A load port hangs on a tool's wall, and this upright carries its right side. x runs from the port's centre, z from the floor, and depth forward from the port plate.
- Port plate: behind the upright, z 79 to 1385, out to x 235. A top cap closes the upper end.
- Side plate: on the inner face, x 175, z 142 to 802. It brings 425 N down and 105 N m tipping forward.
- Wall bolts: M8 at (212, 746), (223.5, 1335), (205, 170), with ±6.5 of height. The port is set plumb from the front.
- Light beam: falls at x 200 onto a 30 x 34 reflector at z 830.
- Header cover: front face 35 deep, edges turned back 7.5, above z 1260.
- Lamp cable: 4 thick, hidden, from (175, 819) to (212, 1310).
- Caster block: in front, x 201, z 86 to 149.
- Lower cover: on the front, with M4 screws at (225, 214) and (225, 638).
- Jack plate: on the front at (212, 779), with M4 screws 11 above and below. Its M5 jack screw passes through the upright to the wall.
- Alignment gauge: a 4.5 hole in the front at (195, 734), 10 deep.
- Save weight.
- 200 a year.

The upright has to join plate, side plate and wall, and leave a light beam free. I mill it from 6061, because threads and seats lie on several faces, and powder coat it.

It is 35 mm deep and 60 wide up to z 830. Above that it is 23 wide, so the beam passes and the step holds the reflector. The upper bolt pulls with 105 N m / 1.165 m = 90 N. At the first plate screw above the step, 90 N x 430 mm on a section modulus of 2,850 mm³ gives 14 MPa.

Six pockets in the back, 21 deep, save about 1.1 kg. Ribs stay between them for the screws. A groove 8 wide and 14 deep takes the lamp cable, and the port plate closes it.

The wall slots are 11 x 21, which gives an M8 bolt ±6.5 of height. M5 jack screws over the upper and lower ones set the port plumb.

CAD program (build123d, mm):

```python
"""Post right. y = 0 is the port plate's front face, and forward is -y."""

from math import acos, sin, tan
from build123d import *

SEAM = 0.5  # between a cover and its neighbour
TIGHT = 0.02
PITCH = {2.5: 0.45, 3: 0.5, 4: 0.7, 5: 0.8, 6: 1, 8: 1.25, 10: 1.5}
CLEARANCE = {2.5: 2.9, 3: 3.4, 4: 4.5, 5: 5.5, 6: 6.6, 8: 9}
CAP_HEAD = {2.5: 4.5, 3: 5.5, 4: 7, 5: 8.5, 6: 10}
DOWEL_D = 4
DOWEL_HOLE = 12


def both(v, about=0):
    return about - v, about + v


def grid(us, vs):
    return [(u, v) for u in us for v in vs]


def row(middle, pitch, count):
    return [middle + pitch * (k - (count - 1) / 2) for k in range(count)]


def around(centres, pattern):
    return [(a + u, b + v) for a, b in centres for u, v in pattern]


def rect(u0, u1, v0, v1, r=0):
    return [(u0, v0, r), (u1, v0, r), (u1, v1, r), (u0, v1, r)]


HALF_W = 235
FOOT_Z = 79
TOP_Z = 1385
POST_D, POST_X, POST_FOOT_X, POST_STEP_Z, POST_EDGE_R = 35, 212, 175, 830, 2
GROOVE_D, POST_POCKET_D, POST_POCKETS_Z = 14, 21, [(210, 290), (310, 360), (380, 460), (480, 560), (580, 630), (650, 726)]
POST_SCREWS = grid(both(190), row(470, 170, 5)) + grid(both(228.5), row(1135, 230, 3))
CAP_SCREW_Y = -13
CAP_SCREWS = grid(both(222), [CAP_SCREW_Y])
WALL_SLOT, WALL_SLOT_D, WALL_SLOT_PLAY = (212, 746), 11, 10
END_SLOTS = [(223.5, 1335), (205, 170)]
END_JACK_RISE = 23
END_RECESS_Y = -18
END_JACKS = around(END_SLOTS, [(0, END_JACK_RISE)])
JACK = (212, 779)
JACK_PITCH = 11
HEADER_Z = 1260
HEADER_RETURN = 8
COVER_SCREWS_X, COVER_SCREWS_Z = 225, (214, 638)
REAR_CASTER_X = 201
CASTER_BOLTS_Z = (125, 141)
SIDE_TO_POST, POST_DOWELS = [grid([-16], zs) for zs in (row(470, 200, 4), (755, 155))]
CUT = Mode.SUBTRACT
FROM_FOOT = (Align.CENTER, Align.CENTER, Align.MIN)
WAY = {"+x": (1, 0, 0), "-x": (-1, 0, 0), "+y": (0, 1, 0), "-y": (0, -1, 0), "+z": (0, 0, 1), "-z": (0, 0, -1)}


def on_x(x, points):
    return [(x, u, v) for u, v in points]


def on_y(y, points):
    return [(u, y, v) for u, v in points]


def on_z(z, points):
    return [(u, v, z) for u, v in points]


def seat(point, way="+z", x=None):
    """A place whose z points along way."""
    z = Vector(WAY.get(way, way))
    return Plane(point, WAY.get(x, x) or ((0, 1, 0) if abs(z.X) > 0.01 else (1, 0, 0)), z).location


def seats(points, way="+z", x=None):
    return [seat(p, way, x) for p in points]


def outline(corners):
    """A face through the corners (u, v) or (u, v, radius)."""
    points, edges, ends = [Vector(*c[:2]) for c in corners], [], []
    for k, (p, corner) in enumerate(zip(points, corners)):
        radius = corner[2] if len(corner) > 2 else 0
        if not radius:
            ends.append((p, p))
            continue
        back, on = (points[k - 1] - p).normalized(), (points[(k + 1) % len(points)] - p).normalized()
        half = acos(back.dot(on)) / 2
        ends.append((p + back * (radius / tan(half)), p + on * (radius / tan(half))))
        edges.append(Edge.make_three_point_arc(ends[-1][0], p + (back + on).normalized() * (radius / sin(half) - radius), ends[-1][1]))
    edges += [Edge.make_line(a[1], b[0]) for a, b in zip(ends, ends[1:] + ends[:1]) if (a[1] - b[0]).length > 1e-6]
    return Face(Wire(edges))


def slab(corners, axis, start, end, mode=Mode.ADD):
    """Extrudes an outline along an axis. Its corners are (y, z) for x, (x, z) for y and (x, y) for z."""
    plane = {"x": Plane.YZ.offset(start), "y": Plane.XZ.offset(-start), "z": Plane.XY.offset(start)}[axis]
    extrude(plane * outline(corners), end - start, dir=WAY["+" + axis], mode=mode)


def block(x0, x1, y0, y1, z0, z1, mode=Mode.ADD):
    with Locations((x0, y0, z0)):
        Box(x1 - x0, y1 - y0, z1 - z0, align=Align.MIN, mode=mode)


def rod(d, points, way, length, mode=Mode.ADD):
    with Locations(*[Plane(p, z_dir=WAY.get(way, way)) for p in points]):
        Cylinder(d / 2, length, align=FROM_FOOT, mode=mode)


def drill(d, points, way, depth):
    rod(d, points, way, depth, CUT)


def clear(m, points, way, depth, bore=0, sunk=False):
    """Clearance holes for M screws: plain, counterbored so deep, or countersunk."""
    drill(CLEARANCE[m], points, way, depth)
    if bore:
        drill(CAP_HEAD[m] + 1, points, way, bore)
    if sunk:
        with Locations(*seats(points, way)):
            Cone(1.12 * m, m / 2, 0.62 * m, align=FROM_FOOT, mode=CUT)


def tap(m, points, way, depth):
    """Blind M threads; the core hole goes two pitches deeper."""
    drill(m - PITCH[m], points, way, depth + 2 * PITCH[m])
    drill(m, points, way, depth)


def tap_through(m, points, way, depth):
    """M threads that run out into the open."""
    drill(m, points, way, depth)


def dowel_holes(points, way, depth=DOWEL_HOLE):
    drill(DOWEL_D - TIGHT, points, way, depth)


def slots(d, play, points, way, depth, along):
    """Holes drawn out by play, for setting."""
    for place in seats(points, way, along):
        extrude(place * outline(rect(*both((d + play) / 2), *both(d / 2), d / 2)), depth, dir=WAY[way], mode=CUT)


step_r, pocket_wall, pocket_r = 6.5, 6, 8
gauge_hole, gauge_hole_d = (195, 734), 4.5
recess_w, jack_thread_l = 19, 10  # for an M8 bolt's head and washer, and the jack screw's lock nut
groove_x, entry_z, exit_z = (215, 223), (815, 823), (1298, 1322)
with BuildPart() as p:
    slab([(POST_FOOT_X, FOOT_Z), (HALF_W, FOOT_Z), (HALF_W, TOP_Z), (POST_X, TOP_Z), (POST_X, POST_STEP_Z, step_r), (POST_FOOT_X, POST_STEP_Z)], "y", -POST_D, 0)
    fillet(p.edges().filter_by(Axis.Z).group_by(Axis.X)[-1].sort_by(Axis.Y)[0], POST_EDGE_R)
    block(POST_X, HALF_W, -POST_D, HEADER_RETURN - POST_D, HEADER_Z - SEAM, TOP_Z, CUT)
    # The header's cable lies in a groove that the port plate closes
    slab([(POST_FOOT_X, entry_z[0]), (groove_x[1], entry_z[0], 20), (groove_x[1], exit_z[1], 10), (POST_X, exit_z[1]),
          (POST_X, exit_z[0]), (groove_x[0], exit_z[0], 2.5), (groove_x[0], entry_z[1], 12), (POST_FOOT_X, entry_z[1])], "y", -GROOVE_D, 0, CUT)
    for z in POST_POCKETS_Z:
        slab(rect(POST_FOOT_X + pocket_wall, HALF_W - pocket_wall, *z, pocket_r), "y", -POST_POCKET_D, 0, CUT)
    # To the tool's wall: three slots, with a jack screw over each
    slots(WALL_SLOT_D, WALL_SLOT_PLAY, on_y(0, [WALL_SLOT, *END_SLOTS]), "-y", POST_D, "+z")
    for x, z in END_SLOTS:
        slab(rect(*both(recess_w / 2, x), z - (recess_w + WALL_SLOT_PLAY) / 2, z + END_JACK_RISE + recess_w / 2, recess_w / 2), "y", -POST_D, END_RECESS_Y, CUT)
    clear(5, on_y(0, [JACK]), "-y", POST_D)
    clear(5, on_y(0, END_JACKS), "-y", -END_RECESS_Y - jack_thread_l)
    tap_through(5, on_y(END_RECESS_Y, END_JACKS), "+y", jack_thread_l)
    drill(gauge_hole_d, on_y(-POST_D, [gauge_hole]), "+y", depth=10)  # for the alignment gauge
    # Jack plate, lower cover, caster block, port plate, side plate and top cap
    tap(4, on_y(-POST_D, grid([JACK[0]], both(JACK_PITCH, JACK[1]))), "+y", depth=9)
    tap(4, on_y(-POST_D, grid([COVER_SCREWS_X], COVER_SCREWS_Z)), "+y", depth=10)
    tap(6, on_y(-POST_D, grid([REAR_CASTER_X], CASTER_BOLTS_Z)), "+y", depth=14)
    tap(4, on_y(0, [s for s in POST_SCREWS if s[0] > 0]), "-y", depth=10)
    tap(6, on_x(POST_FOOT_X, SIDE_TO_POST), "+x", depth=12)
    dowel_holes(on_x(POST_FOOT_X, POST_DOWELS), "+x")
    tap(3, on_z(TOP_Z, CAP_SCREWS[1:]), "-z", depth=8)

result = p.part
```
